- Moving half of a drone arm's hinge. Datum: tube axis above the fold; x outward, y across, z up. Fold axis: x 0, z -26.5, along y; the arm folds 91° down.
- Fixed half: stop face at x -5, 36 mm wide, up to z 20.5. Knuckle: radius 5, y -10 to 10; its square outer heel stops the fold.
- Fold pin, from -y: head 7, shoulder 5, end M4. Disc springs, 10 across and 2.1 thick, press on the knuckle's -y side.
- Lock: 6 mm sprung pin at x -11, y 13, tip at z 2, lifting 5; an M3 screw runs down from it. The rising arm must lift it. Pocket there: y above 7.3, z -11.8 to 7.6.
- Arm tube: 25 mm, replaceable, 4.2 mm cross hole along y at x 25. Wires leave through a 14 mm bush, 3 long.
- Thrust: 66 N up at x 299.
- Outdoors; 480 a year.

Thrust turns the leaf against the fixed half: 66 N x 299 mm = 19.7 N m. A plate 36 mm wide, reaching z 20.5, meets the stop 47 mm above the fold, so the contact carries 420 N and the lock carries none of it.

The plate is 10 mm thick and forked round the knuckle. The fork is 22.6 mm wide, offset to -y for the springs. That leaves lugs of 5.4 mm for the pin's head and 8 mm for its shoulder seat and M4 thread.

A sleeve 30 mm across holds the tube in a 25.1 mm bore, 38 mm deep. It is slit underneath, and a screw with a sleeve nut across it clamps and pins the tube.

The lock's tongue is 9 mm wide. Its ramp rises at 17° to lift the pin, and a slot open at the tip lets the lock's screw pass.

It is milled from 7075-T6, since sleeve, fork and tongue face different ways and are all loaded.

The part in OpenSCAD (millimetres):

```openscad
// Hinge leaf.

$fn = 96;

CLEAR_3 = 3.4;  // clearance hole of an M3 screw
CLAMP_PLAY = 0.1;
SLIT = 2;
SCREW_SPOT = 6.5;
NUT_SPOT = 7.5;
BARREL_HOLE = 4.1;
ARM_SEAT = 14;
LEAD = 0.4;  // lead-in chamfer
PLATE = 2;
ARM_Z = 365.5;
// height above ground of the drone's lower frame plate, and the room between it and the upper one, which the hinge's fixed half fills
DECK_Z = 338;
BAY = 46;
DECK_TOP = DECK_Z + PLATE;
UPPER_Z = DECK_TOP + BAY;
TUBE_D = 25;
FOLD_DROP = 26.5;
KNUCKLE_R = 5;
HINGE_W = 36;
SLEEVE_D = 30;
SLEEVE_END = 36;
TUBE_START = -2;
ARM_CLAMP = 25;
SLIT_END = 11;
HINGE_PIN = 5;
BUSH_LIP = 1;
KNUCKLE_W = 18;
PIVOT_HEAD = 7;
PIVOT_SEAT = 2;
PIVOT_THREAD = 4;
DISC_GAP = 2.6;
FORK = [-KNUCKLE_W / 2 - BUSH_LIP - DISC_GAP, KNUCKLE_W / 2 + BUSH_LIP];  // inner faces of the leaf's lugs
NOTCH_GAP = 0.1;
LEAF_BORE = 14;
LEAF_BEVEL = 0.5;
ROOT_HIGH = UPPER_Z - ARM_Z;
HINGE_LOW = -FOLD_DROP - KNUCKLE_R;
LOCK_X = -11;
LOCK_Y = 13;
TONGUE_W = 9;
TONGUE_LOW = -11;
TONGUE_HOLE = 6.2;
RAMP = [[-14, 4.5], [-20, -2], [-23.5, -9.5]];  // x, z from crest to tip: a spiral about the fold that rises at 17 degrees
X = [1, 0, 0];
Y = [0, 1, 0];
Z = [0, 0, 1];

half = HINGE_W / 2;
face = -KNUCKLE_R;
crest = RAMP[0];
tip = RAMP[2];
eps = 0.01;

// Centre of the circle through three points.
function arc_centre(p) =
    let (a = p[1] - p[0], b = p[2] - p[1],
         u = (p[1] * p[1] - p[0] * p[0]) / 2,
         v = (p[2] * p[2] - p[1] * p[1]) / 2)
    [u * b[1] - v * a[1], v * a[0] - u * b[0]] / (a[0] * b[1] - a[1] * b[0]);

// Points of the arc through three points, from the first to the last.
function arc(p, steps = 24) =
    let (c = arc_centre(p), r = norm(p[0] - c),
         from = atan2(p[0][1] - c[1], p[0][0] - c[0]),
         to = atan2(p[2][1] - c[1], p[2][0] - c[0]))
    [for (i = [0:steps]) let (t = from + (to - from) * i / steps) c + r * [cos(t), sin(t)]];

// A place whose z axis has that direction.
module facing(point, direction) {
    translate(point)
        rotate([0, acos(direction[2]), atan2(direction[1], direction[0])])
            children();
}

module boss(at, along, d, length) {
    facing(at, along) cylinder(d = d, h = length);
}

// Cutter for a hole that opens at that point.
module bore(at, along, d, depth, lead = 0) {
    facing(at, along) translate([0, 0, -eps]) {
        cylinder(d = d, h = depth + eps);
        if (lead > 0)
            cylinder(r1 = d / 2 + lead + eps, r2 = d / 2, h = lead + eps);
    }
}

// The hole across a slit socket: the screw's spot face looks that way, and the sleeve nut's the other.
module clamp_holes(at, along, seat) {
    for (s = [[1, CLEAR_3, SCREW_SPOT], [-1, BARREL_HOLE, NUT_SPOT]]) {
        bore(at, along * s[0], s[1], seat + eps);
        boss(at + along * s[0] * seat, along * s[0], s[2], seat);
    }
}

// A clamp's slit along x, from the tube's axis downward.
module slit(start, end, depth) {
    translate([0, 0, -depth])
        linear_extrude(depth)
            hull()
                for (x = [start, end])
                    translate([x, 0]) circle(d = SLIT);
}

module block(x0, x1, y0, y1, z0, z1) {
    translate([x0, y0, z0]) cube([x1 - x0, y1 - y0, z1 - z0]);
}

module root() {
    rotate([90, 0, 0])
        linear_extrude(HINGE_W, center = true)
            translate([0, -FOLD_DROP]) {
                translate([-KNUCKLE_R, 0]) square([2 * KNUCKLE_R, ROOT_HIGH + FOLD_DROP]);
                circle(KNUCKLE_R);
            }
}

// the tongue straddles the lock's screw, and its ramp lifts the pin as the arm comes up
module tongue() {
    translate([0, LOCK_Y, 0])
        rotate([90, 0, 0])
            linear_extrude(TONGUE_W, center = true)
                polygon(concat(arc(RAMP), [
                    [tip[0], TONGUE_LOW],
                    [face + eps, TONGUE_LOW],
                    [face + eps, crest[1]]
                ]));
}

difference() {
    union() {
        root();
        boss([0, 0, 0], X, SLEEVE_D, SLEEVE_END);
        tongue();
    }
    block(face - eps, KNUCKLE_R + eps, FORK[0], FORK[1], HINGE_LOW - eps, KNUCKLE_R + NOTCH_GAP - FOLD_DROP);
    bore([LOCK_X, LOCK_Y, crest[1]], -Z, TONGUE_HOLE, crest[1] - TONGUE_LOW + eps);
    block(tip[0] - eps, LOCK_X, LOCK_Y - CLEAR_3 / 2, LOCK_Y + CLEAR_3 / 2, TONGUE_LOW - eps, crest[1] + eps);
    bore([SLEEVE_END, 0, 0], -X, TUBE_D + CLAMP_PLAY, SLEEVE_END - TUBE_START, LEAD);
    bore([face, 0, 0], X, LEAF_BORE, KNUCKLE_R, LEAF_BEVEL);  // seat of the bush that the wires bend over
    bore([0, -half, -FOLD_DROP], Y, PIVOT_HEAD, half, LEAD);
    bore([0, FORK[1], -FOLD_DROP], Y, HINGE_PIN, PIVOT_SEAT);
    bore([0, FORK[1], -FOLD_DROP], Y, PIVOT_THREAD, half - FORK[1] + eps);
    slit(SLIT_END, SLEEVE_END, SLEEVE_D);
    clamp_holes([ARM_CLAMP, 0, 0], Y, ARM_SEAT);
}
```
